Design the floor of a table-top touch robot; it carries the electrics. Datum: body axis, table z0, x toward the charging port, mm.

Above: a ring's six 5.5 stops land at z28.3, R60, every 60° from 30°, and each takes a 2.5 mm screw from below; its 3 mm peg at −45°. They trap a silicone lip, underside z30.5, whose bead (R65–68.5) hangs to z28.5; press 0.55 into the lip outside it.
Around: a rubber skirt snaps over your rim, R72.4, top z28.3; its flange lies under z14.
Below: cover screws at R38, 60°/180°/300°; peg (0,−30).
Inside: cell 18.6x69 along y, centre z34; its bridge screws to (±15,20.5), (±16,−20), z44.7; 36 mm speaker on axis, facing down; 12 mm motor (−30,−14); port board 44x20, underside z22.5, screws x26 and x53.5, USB mouth x67 z20.9; switch x34; charge lamp (57,7).

Lamps overhead must light the skirt. Loads: 280 N lasting at the lip, 200 N slaps, 40 N on the plug. 3,000 yearly.

The lip's force never lets go and light must pass, so I take translucent white polycarbonate, injection moulded with 2 mm walls.

A well with its floor at z14 to 16 takes the electrics; a flange round it meets the ring. A ridge at R68.9 to 71.4 rises to z31.05, which gives the 0.55 squeeze and hooks behind the bead. Each screw sees 47 N about 10 mm inside the ridge. Paired ribs 8 mm deep (32 mm³) would see 15 MPa on their own, and the 2 mm flange above them brings that down; a round rib at R66 keeps the ridge straight between screws.

Five windows in the well's wall light the skirt. They lean 4 degrees, so core and cavity shut on each other without slides. A trough replaces the sixth and carries the port board outward; its end wall holds the USB shell with 0.2 mm play, in a hole that lies across the draw and so does need a slide.

The bridge's tall posts are cored from below against sink marks. They stand unevenly, so the bridge fits one way only.

The part in build123d (millimetres):

```python
"""Chassis."""

import math
from build123d import *

LOBES = 6
STEP = 360 // LOBES
TAPE_ANGLES = [k * STEP for k in range(LOBES)]  # the port at 0, and a window at each of the others
PANEL_ANGLES = [a + STEP // 2 for a in TAPE_ANGLES]  # the ring's stops and their screws, midway between
PORT_ANGLE = 60  # the port's angle in the ring's own frame, in which RING_PEG_ANGLE counts too; in this program the port lies at 0
LIP_Z = 30.5
LIP_OPEN_R = 65
WEDGE_W = 3.5
SQUEEZE = 0.55  # of the lip over the chassis's ridge; the mouldings give back about half of it
SKIRT_FLANGE_Z = 12
SKIRT_FLANGE_T = 2
SKIRT_CATCH = 0.8  # bead that snaps behind the chassis's flange
WALL, RIB, DRAFT, ROOT = 2, 1.4, 1, 0.5  # ROOT: the radius at the foot of ribs and bosses
SHUT_OFF = 4  # the lean of the windows, where the mould's core shuts on its cavity
SCREW_L = 8
PILOT_D, CLEAR_D, BOSS_D, LEAD_IN = 2.1, 2.9, 5.5, 0.4
GUSSET_T, GUSSET_PITCH, GUSSET_DRAFT = 1.6, 9, 0.6  # a pair beside each screw of the clamp ring
PLAY = 0.2
FLOOR_Z = SKIRT_FLANGE_Z + SKIRT_FLANGE_T
FLOOR_TOP = FLOOR_Z + WALL
FLOOR_R, WELL_R = 46.5, 51
FLANGE_Z, FLANGE_R = 26.3, 72.4
FLANGE_TOP = FLANGE_Z + WALL
RIDGE_R = (LIP_OPEN_R + WEDGE_W + 0.4, FLANGE_R - SKIRT_CATCH - PLAY)
HOOP_R, HOOP_H, HOOP_ROOT = 66, 8, 0.7  # a rib under the flange keeps the ridge straight between the screws
WINDOW_R, WINDOW_W = (43, 57), 17  # light windows to the skirt, at their wide end
POSTS = [(-15, 20.5), (15, 20.5), (-16, -20), (16, -20)]  # uneven, so the bridge fits one way only
POST_D, POST_BORE = 7.4, 4.2
SEAT_D, SEAT_H, SOUND_D = 36.3, 6, 30
CRADLE_Y, CRADLE_W, CRADLE_DROP = (24, 36.8), 22, 3
POCKET_D, POCKET_H, POCKET_GAP = 12.2, 3, 5
TROUGH_W, TROUGH_WALL, TROUGH_RISE = 21.4, 1.2, (5, 3.5)  # it takes the port board out to the skirt; its end wall, and the slope that clears the skirt
TROUGH_CORNER = 1.5  # inside, between its upright walls
CHEEK_T = 1.6  # two cheeks close the port's bay at its sides
PEG_D, COVER_PEG = 2, (0, -30)
RING_SCREW_R = 60
COLLAR_H = 1.5
RING_PEG_D, RING_PEG_ANGLE = 3, 15  # clocks the dome on the chassis
CELL_D = 18.6
CELL_Z = 34
CRADLE_D, CRADLE_L = 19, 70
PAD_T = 2
PAD_SQUEEZE = 0.6
BRIDGE_Z = CELL_Z + CELL_D / 2 + PAD_T - PAD_SQUEEZE
MOTOR_AT = (-30, -14)
PEG_HOLE = PEG_D + 2 * PLAY
MAIN_D = 80
PORT_Z = 22.5
PORT_SCREW_X, SWITCH_X, LAMP_AT = (26, 53.5), 34, (57, 7)
USB_MOUTH = (8.34, 2.56)
USB_SHELL = 0.3
USB_X = 67
USB_PLAY = 0.2
USB_Z = PORT_Z - USB_MOUTH[1] / 2 - USB_SHELL
PLUG_CLEAR, LAMP_D = (14, 8.4), 3  # room for the grip of a USB-C plug, 12.35 x 6.5 at most
SWITCH_TRAVEL = 2
CAP_KNOB = (5, 4.5)
CAP_ROOM = 0.6
CAP_SLOT = (CAP_KNOB[1] + 2 * CAP_ROOM, CAP_KNOB[0] + SWITCH_TRAVEL + 2 * CAP_ROOM)
COVER_SCREW_R = 38
COVER_SCREW_ANGLES = (60, 180, 300)
ON_FLOOR = (Align.CENTER, Align.CENTER, Align.MIN)
HANGING = (Align.CENTER, Align.CENTER, Align.MAX)


def polar(r, angle, z=0, across=0):
    return Vector(r, across, z).rotate(Axis.Z, angle)


def tan(angle):
    return math.tan(math.radians(angle))


def drafted(d, height, draft=DRAFT):
    """A round boss or core that narrows away from z = 0, upward or downward."""
    with BuildPart() as pin:
        with BuildSketch():
            Circle(d / 2)
        extrude(amount=height, taper=draft)
    return pin.part


def corners_at(sketch, *spots):
    """The corners of a sketch that lie nearest to those places in it."""
    return [sketch.vertices().sort_by_distance(at)[0] for at in spots]


def boss(d, height):
    """A drafted boss that stands on z = 0, upward or downward, with a rounded root."""
    r, foot = d / 2, math.copysign(0.1, -height)
    with BuildPart() as pin:
        with BuildSketch(Plane.XZ) as section:
            Polygon((0, foot), (r + 2 * ROOT, foot), (r + 2 * ROOT, 0), (r, 0), (r - abs(height) * tan(DRAFT), height), (0, height), align=None)
            fillet(corners_at(section, (r, 0)), ROOT)
        revolve(axis=Axis.Z)
    return pin.part


def bore(d, depth):
    """A cored hole with its lead-in at z = 0, running upward or downward."""
    lead, end = math.copysign(LEAD_IN, depth), d / 2 - abs(depth) * tan(DRAFT / 2) * 1.1
    with BuildPart() as hole:
        with BuildSketch(Plane.XZ):
            Polygon((0, 0), (d / 2 + LEAD_IN, 0), (d / 2, lead), (end, depth), (0, depth), align=None)
        revolve(axis=Axis.Z)
    return hole.part


def collar(d, height, wall=RIB):
    """A drafted ring round a seat of diameter d, with a rounded root and a lead-in at its free end."""
    lean, lead, foot = abs(height) * tan(DRAFT / 2) * 1.2, math.copysign(LEAD_IN, height), math.copysign(0.1, -height)
    r, out = d / 2, d / 2 + wall
    with BuildPart() as ring:
        with BuildSketch(Plane.XZ) as section:
            Polygon((r, 0), (r, foot), (out + 2 * ROOT, foot), (out + 2 * ROOT, 0), (out, 0), (out - lean, height), (r + lean + LEAD_IN, height), (r + lean, height - lead), align=None)
            fillet(corners_at(section, (out, 0)), ROOT)
        revolve(axis=Axis.Z)
    return ring.part


def gussets(z, inner, outer, height):
    """A pair of ribs beside each screw of the clamp ring, upward or downward from z; their feet reach into the plate."""
    foot = math.copysign(0.1, -height)
    with BuildPart() as ribs:
        with BuildSketch(Plane.XY.offset(z + foot)):
            with PolarLocations((inner + outer) / 2, LOBES, PANEL_ANGLES[0]), GridLocations(0, GUSSET_PITCH, 1, 2):
                Rectangle(outer - inner, GUSSET_T)
        extrude(amount=height - foot, taper=GUSSET_DRAFT)
    return ribs.part


def ring_of(r, angles, z):
    return [polar(r, a, z) for a in angles]


def chassis_windows():
    """Five light windows through the wall of the well, open along the draw; the trough takes the place of the sixth."""
    with BuildPart() as windows:
        with BuildSketch(Plane.XY.offset(FLANGE_TOP + 1)):
            with PolarLocations(sum(WINDOW_R) / 2, LOBES - 1, STEP, 360 - STEP):
                RectangleRounded(WINDOW_R[1] - WINDOW_R[0], WINDOW_W, 2)
        extrude(amount=FLOOR_Z - FLANGE_TOP - 2, taper=SHUT_OFF)
    return windows.part


def trough(share):
    """The port board's trough from outside (share 0), or the room in it (share 1)."""
    top, wall = FLANGE_Z + share * WALL + 0.1, (1 - share) * WALL
    end = USB_X - share * TROUGH_WALL + (top - USB_Z) * tan(DRAFT)
    slope = Plane((USB_X - TROUGH_RISE[0], 0, FLOOR_Z), z_dir=(-TROUGH_RISE[1], 0, TROUGH_RISE[0]))
    with BuildPart() as body:
        with BuildSketch(Plane.XY.offset(top)):
            with Locations((end, 0)):
                RectangleRounded(end - MAIN_D / 2, TROUGH_W + 2 * wall, TROUGH_CORNER + wall / 2, align=(Align.MAX, Align.CENTER))
        extrude(amount=FLOOR_Z + share * WALL - top, taper=DRAFT)
        split(bisect_by=slope.offset(share * RIB))
        if share:  # the slope runs smoothly out of the floor
            fillet(body.edges().group_by(Axis.Z)[0].sort_by(Axis.X)[-1], WALL)
    return body.part


def usb_hole():
    """The hole in the trough's end wall that holds the socket's shell."""
    size = [s + 2 * (USB_SHELL + USB_PLAY) for s in USB_MOUTH]
    with BuildPart() as hole:
        with BuildSketch(Plane.YZ.offset(USB_X - TROUGH_WALL - 0.5)):
            with Locations((0, USB_Z)):
                SlotOverall(*size)
        extrude(amount=TROUGH_WALL + 1)
    return hole.part


POST_BORE_H = BRIDGE_Z - SCREW_L - FLOOR_Z
PORT_SCREWS = [(x, 0) for x in PORT_SCREW_X]

ridge_top, hoop_z, inside = LIP_Z + SQUEEZE, FLANGE_Z - HOOP_H, WALL * 0.7  # inside: how far the well's inner corners lie in from its outer ones
with BuildPart() as cradle:
    with BuildSketch(Plane.XY.offset(FLOOR_TOP - 0.1)):
        with GridLocations(0, sum(CRADLE_Y), 1, 2):
            RectangleRounded(CRADLE_W, CRADLE_Y[1] - CRADLE_Y[0], 2)
    extrude(amount=CELL_Z - CRADLE_DROP - FLOOR_TOP + 0.1, taper=0.6)
    with BuildSketch(Plane.XY.offset(CELL_Z - CRADLE_DROP)):
        with GridLocations(0, sum(CRADLE_Y), 1, 2):
            RectangleRounded(CRADLE_W - 2 * RIB - 0.2, CRADLE_Y[1] - CRADLE_Y[0] - 2 * RIB - 0.2, 0.8)
    extrude(amount=-CELL_Z, taper=0.6, mode=Mode.SUBTRACT)
    with Locations((0, 0, CELL_Z + (CRADLE_D - CELL_D) / 2)):
        Cylinder(CRADLE_D / 2, CRADLE_L, rotation=(90, 0, 0), mode=Mode.SUBTRACT)
with BuildPart() as pocket:
    add(collar(POCKET_D, POCKET_H))
    Box(POCKET_GAP, POCKET_D, 2 * POCKET_H, align=(Align.CENTER, Align.MIN, Align.CENTER), mode=Mode.SUBTRACT)
with BuildPart() as cheeks:
    with BuildSketch(Plane.XY.offset(FLANGE_Z)):
        with Locations((USB_X - 0.5, 0)), GridLocations(0, PLUG_CLEAR[0] + CHEEK_T, 1, 2):
            Rectangle(FLANGE_R - USB_X - 1.2, CHEEK_T, align=(Align.MIN, Align.CENTER))
    extrude(amount=FLOOR_Z + TROUGH_RISE[1] - FLANGE_Z, taper=GUSSET_DRAFT)
    split(bisect_by=Plane((USB_X + 0.4, 0, FLOOR_Z + TROUGH_RISE[1]), z_dir=(-1, 0, tan(30))))
with BuildPart() as well_room:  # to the middle of its wall
    with Locations((0, 0, FLOOR_Z)):
        Cone(FLOOR_R - inside / 2, WELL_R - inside / 2, FLANGE_Z + PLAY - FLOOR_Z, align=ON_FLOOR)
with BuildPart() as chassis:
    with BuildSketch(Plane.XZ) as section:
        hoop = [(HOOP_R - 0.9, FLANGE_Z), (HOOP_R - 0.75, hoop_z), (HOOP_R + 0.75, hoop_z), (HOOP_R + 0.9, FLANGE_Z)]
        edge = [(FLANGE_R - 0.9, FLANGE_Z), (FLANGE_R, FLANGE_TOP - 0.5), (FLANGE_R, FLANGE_TOP)]  # with a lead-in for the skirt's bead
        ridge = [(RIDGE_R[1], FLANGE_TOP), (RIDGE_R[1] - 0.5, ridge_top), (RIDGE_R[0] + 0.6, ridge_top), (RIDGE_R[0], FLANGE_TOP)]
        well = [(WELL_R - inside, FLANGE_TOP), (FLOOR_R - inside, FLOOR_TOP), (SOUND_D / 2, FLOOR_TOP), (SOUND_D / 2, FLOOR_Z), (FLOOR_R, FLOOR_Z), (WELL_R, FLANGE_Z)]
        Polygon(*hoop, *edge, *ridge, *well, align=None)
        fillet(corners_at(section, well[0]), WALL)
        fillet(corners_at(section, well[-1]), WALL / 2)
        fillet(corners_at(section, hoop[0]), HOOP_ROOT)
        fillet(corners_at(section, hoop[-1], ridge[-1]), ROOT)
    revolve(axis=Axis.Z)
    add(trough(0) - well_room.part)
    fillet(chassis.edges(Select.NEW).filter_by(Axis.X).group_by(Axis.Z)[-1], ROOT)
    add(gussets(FLANGE_Z, FLOOR_R, HOOP_R, -HOOP_H) - well_room.part)
    fillet(chassis.edges(Select.NEW), ROOT)
    add(cheeks.part)
    add(trough(1), mode=Mode.SUBTRACT)
    floor = chassis.faces().filter_by(Plane.XY).sort_by(Axis.Z)[1].outer_wire().edges()
    fillet(floor.sort_by(Axis.X)[:-1], WALL / 2)  # round the well, and on round the trough
    add([chassis_windows(), usb_hole()], mode=Mode.SUBTRACT)
    with Locations(*ring_of(RING_SCREW_R, PANEL_ANGLES, FLANGE_TOP)):
        add(collar(BOSS_D + PLAY, COLLAR_H, RIB + 0.4))
        Cylinder(CLEAR_D / 2, WALL, align=HANGING, mode=Mode.SUBTRACT)
    with Locations(polar(RING_SCREW_R, RING_PEG_ANGLE - PORT_ANGLE, FLANGE_TOP)):
        add(bore(RING_PEG_D + 2 * PLAY, -WALL), mode=Mode.SUBTRACT)
    add(cradle.part)
    fillet(chassis.edges(Select.NEW), ROOT)
    with Locations((0, 0, FLOOR_TOP)):
        add(collar(SEAT_D, SEAT_H))
        with Locations(MOTOR_AT):
            add(pocket.part)
        with Locations(*POSTS):
            add(boss(POST_D, BRIDGE_Z - FLOOR_TOP))
        with Locations(*PORT_SCREWS):
            add(boss(BOSS_D, PORT_Z - FLOOR_TOP))
        with Locations(*ring_of(COVER_SCREW_R, COVER_SCREW_ANGLES, 0)):
            add(boss(BOSS_D, SCREW_L - WALL))
    with Locations(*[(x, y, BRIDGE_Z) for x, y in POSTS]):
        add(bore(PILOT_D, -SCREW_L - 1), mode=Mode.SUBTRACT)
    with Locations(*[(x, y, PORT_Z) for x, y in PORT_SCREWS]):
        add(bore(PILOT_D, FLOOR_Z + RIB - PORT_Z), mode=Mode.SUBTRACT)
    with Locations((0, 0, FLOOR_Z)):
        with Locations(*POSTS):
            add(drafted(POST_BORE, POST_BORE_H), mode=Mode.SUBTRACT)
        with Locations(*ring_of(COVER_SCREW_R, COVER_SCREW_ANGLES, 0)):
            add(bore(PILOT_D, SCREW_L), mode=Mode.SUBTRACT)
        with Locations(COVER_PEG):
            add(bore(PEG_HOLE, WALL), mode=Mode.SUBTRACT)
    with BuildSketch(Plane.XY.offset(FLOOR_Z)):
        with Locations((SWITCH_X, 0)):
            RectangleRounded(*CAP_SLOT, 1)
        with Locations(LAMP_AT):  # the charge lamp shines into the skirt below the port
            Circle(LAMP_D / 2)
    extrude(amount=WALL, mode=Mode.SUBTRACT)

result = chassis.part
```
